Behind a quadcopter's flight board, one piece must hold the battery plug, the input capacitor and two antennas. It fits on two 4 mm posts, 18 mm apart, between plates 25 mm apart; the upper plate ends 3.8 mm behind the posts' axes. The XT30 plug measures 10.2 × 5.2 × 10.7 mm and has a recess 2.5 mm long and 0.5 mm deep across each wide face, 0.8 mm from its solder end. Both corners of one narrow side are cut off by 1.4 mm as a key, and two leads leave the solder end 5 mm apart, in cups 2.8 mm across. The battery is plugged in from behind, and the plug must stay put under a 60 N pull. The capacitor is 8 mm across and 9 mm high. The antennas come in 3 mm tubes, must lean clear of the propellers, and have 2.8 mm connectors to thread through. It has to survive crashes. The workshop makes 500 a year and cannot print flexible plastics.

Everything here can be held by grip if the piece is elastic, so I mould it in TPU of 95 Shore A. The sleeves have 3.8 mm bores for the 4 mm posts and stand 25.3 mm tall, so the plates squeeze them by 0.3 mm.

The plug stands on edge, because its holder is then 8 mm wide instead of 13 and fits between the antenna tubes. It faces 20 degrees upward. The pocket is 0.2 mm tight, its floor takes the push, and two catches 0.4 mm high enter the plug's recesses. The plug's keyed corners leave them some 9 mm of width: 60 / (2 × 9 × 0.4) = 8 MPa, which needs a pull test.

The antenna bores taper from 3.3 mm at the mouth to about 2.75 mm. A tube enters freely and wedges after some 11 mm, while the connector squeezes through. The capacitor presses into a 7.5 mm ring. Five hand-laid cores form the antenna bores, the pocket and the cross-shaped cut-outs in the sleeves.

The part in CadQuery (millimetres):

```python
"""Tail mount. Post sleeves, capacitor deck, two antenna tubes and the XT30 holder between them, in one."""

from math import cos, radians, sin
import cadquery as cq

CLEAR_H = 25
POST_X = 9
POST_D = 4
SLEEVE_D, LEAD_IN = 6.4, 0.3
GRIP, RING_GRIP = 0.2, 0.5  # sleeves and pocket are so much smaller than post and plug, the shallow ring than the capacitor
SLEEVE_H = CLEAR_H + 0.3  # the plates squeeze the sleeves before they seat on the posts
CUT_OUT_Z, CUT_OUT_PITCH, CUT_OUT_SPAN, CUT_OUT_W, CUT_OUT_ANGLE = 12.7, 5.7, 4.2, 1.1, 55
DECK_T, DECK_EDGE, RING_D, CAP_Y = 2.3, 0.4, 13.8, -9
DECK_OUTLINE = [(4, -5.4, 0), (8, -5.4, 0.7), (8.4, -7.1, 0.6), (9.7, -7.1, 0.6), (9.7, 0, 0), (7.6, 0, 0), (5.6, -2.4, 3)]
RING_BLEND = ((5.9, -5.4), 0.6)
TUBE_MOUTH, TUBE_LEAN, TUBE_SPLAY, TUBE_D, TUBE_L = (7.8, 10.3, 28.6), 27.5, 8, 6, 22
TUBE_BORE = 3.3
TUBE_BORE_END, TUBE_BORE_L = 2.6, 26  # open right through and 2.8 at the foot: a U.FL plug pushes through, and it grips a 3 mm antenna tube
CAP_D = 8
CAP_FLOOR = 0.8
XT_W = 10.2
XT_T = 5.2
XT_L = 10.7
XT_PINS = 5
XT_COLLAR, XT_GRIP_L, XT_GRIP_DEPTH = 0.8, 2.5, 0.5  # the finger recess across each wide face
HOLDER_EDGE, HOLDER_RISE, HOLDER_R = (8.8, 25), 20, 0.8  # y and z of the plug holder's upper rear edge, its slope, its corners
HOLDER_WALL, LEAD_SLOT_W, CATCH_LAND = 1.5, 3.4, 0.8


def both_sides(points):
    return [(side * x, y) for x, y in points for side in (1, -1)]


def polar(origin, radius, angle):
    return origin[0] + radius * cos(radians(angle)), origin[1] + radius * sin(radians(angle))


def blend(sketch, places):
    """Rounds the corner of the sketch that lies nearest to each place."""
    for (x, y), radius in places:
        sketch = sketch.reset().vertices(cq.selectors.NearestToPointSelector((x, y, 0))).fillet(radius)
    return sketch.reset()


def symmetric(corners):
    """The whole of an outline whose +x half is given."""
    return corners + [(-x, y, r) for x, y, r in reversed(corners) if x]


POCKET_W, POCKET_T = XT_W - GRIP, XT_T - GRIP
HOLDER_W, HOLDER_T = POCKET_W + 2 * HOLDER_WALL, POCKET_T + 2 * HOLDER_WALL
XT_AXIS = cq.Vector(0, *polar((0, 0), 1, HOLDER_RISE))
XT_MOUTH = cq.Vector(0, *polar(HOLDER_EDGE, HOLDER_W / 2, HOLDER_RISE - 90))
XT_PLANE = cq.Plane(XT_MOUTH - XT_AXIS * XT_L, cq.Vector(1, 0, 0).cross(XT_AXIS), XT_AXIS)  # the plug stands on edge, sunk to its rim
HOLDER_FRONT = cq.Plane(XT_PLANE.origin - XT_AXIS * HOLDER_WALL, XT_PLANE.xDir, XT_AXIS)
LEAN, SPLAY = radians(TUBE_LEAN), radians(TUBE_SPLAY)
TUBES = [
    cq.Plane((side * TUBE_MOUTH[0], *TUBE_MOUTH[1:]), normal=(side * sin(SPLAY), cos(SPLAY) * sin(LEAN), cos(SPLAY) * cos(LEAN)))
    for side in (1, -1)
]
SLEEVES = both_sides([(POST_X, 0)])


def deck_sketch():
    corners = symmetric(DECK_OUTLINE)
    points = [(x, y) for x, y, _ in corners]
    ears = blend(cq.Sketch().polygon(points + points[:1]), [((x, y), r) for x, y, r in corners if r])
    deck = ears.push([(0, CAP_Y)]).circle(RING_D / 2).reset().clean()
    place, radius = RING_BLEND
    return blend(deck, [(point, radius) for point in both_sides([place])])


bore, ring_bore, crest = POST_D - GRIP, CAP_D - RING_GRIP, XT_T / 2 - XT_GRIP_DEPTH

mount = cq.Workplane().placeSketch(deck_sketch()).extrude(DECK_T).faces(">Z").edges().fillet(DECK_EDGE)
for tube in TUBES:
    mount = mount.union(cq.Workplane(tube).circle(TUBE_D / 2).extrude(-TUBE_L))
# the tubes end flush with the holder, so that their bores open forward
mount = mount.cut(cq.Workplane(HOLDER_FRONT).rect(HOLDER_W + TUBE_D, 2 * POST_X).extrude(-TUBE_D))

holder = cq.Sketch().rect(HOLDER_W, HOLDER_T).vertices().fillet(HOLDER_R)
mount = mount.union(cq.Workplane(HOLDER_FRONT).placeSketch(holder).extrude(HOLDER_WALL + XT_L))
mount = mount.union(cq.Workplane().pushPoints(SLEEVES).circle(SLEEVE_D / 2).extrude(SLEEVE_H))

# the plug's pocket, whose floor takes the push of plugging in
mount = mount.cut(cq.Workplane(XT_PLANE).rect(POCKET_W, POCKET_T).extrude(XT_L))
mouth = mount.faces(cq.selectors.NearestToPointSelector(XT_MOUTH.toTuple())).val()
mount = mount.newObject(mouth.innerWires()[0].Edges()).chamfer(LEAD_IN)

# two catches behind the plug's collar take the pull
catches = (
    cq.Workplane(cq.Plane(XT_PLANE.origin, XT_PLANE.yDir, XT_PLANE.xDir))
    .polyline([
        (POCKET_T / 2, XT_COLLAR),
        (POCKET_T / 2, XT_COLLAR + XT_GRIP_L),
        (crest, XT_COLLAR + CATCH_LAND),
        (crest, XT_COLLAR),
    ])
    .close()
    .extrude(POCKET_W / 2, both=True)
    .mirror("YZ", union=True)
)
mount = mount.union(catches)

# the plug's leads pass through the floor
mount = mount.cut(cq.Workplane(XT_PLANE).slot2D(XT_PINS + LEAD_SLOT_W, LEAD_SLOT_W).extrude(-HOLDER_WALL))

for tube in TUBES:
    mount = mount.cut(cq.Solid.makeCone(TUBE_BORE / 2, TUBE_BORE_END / 2, TUBE_BORE_L, tube.origin, tube.zDir * -1))

mount = mount.cut(cq.Workplane().pushPoints(SLEEVES).circle(bore / 2).extrude(SLEEVE_H))
for x, y in SLEEVES:
    mount = mount.cut(cq.Solid.makeCone(bore / 2 + LEAD_IN, bore / 2, LEAD_IN, cq.Vector(x, y, 0)))

mount = mount.cut(cq.Workplane(origin=(0, CAP_Y, CAP_FLOOR)).circle(ring_bore / 2).extrude(DECK_T))
mount = mount.cut(cq.Solid.makeCone(ring_bore / 2, ring_bore / 2 + LEAD_IN, LEAD_IN, cq.Vector(0, CAP_Y, DECK_T - LEAD_IN)))

# the three crosses in each sleeve's outer side
for side in (1, -1):
    for angle in (CUT_OUT_ANGLE, -CUT_OUT_ANGLE):
        mount = mount.cut(
            cq.Workplane("YZ", origin=(side * POST_X, 0, CUT_OUT_Z))
            .rarray(1, CUT_OUT_PITCH, 1, 3)
            .slot2D(CUT_OUT_SPAN, CUT_OUT_W, angle)
            .extrude(side * SLEEVE_D)
        )

result = mount
```
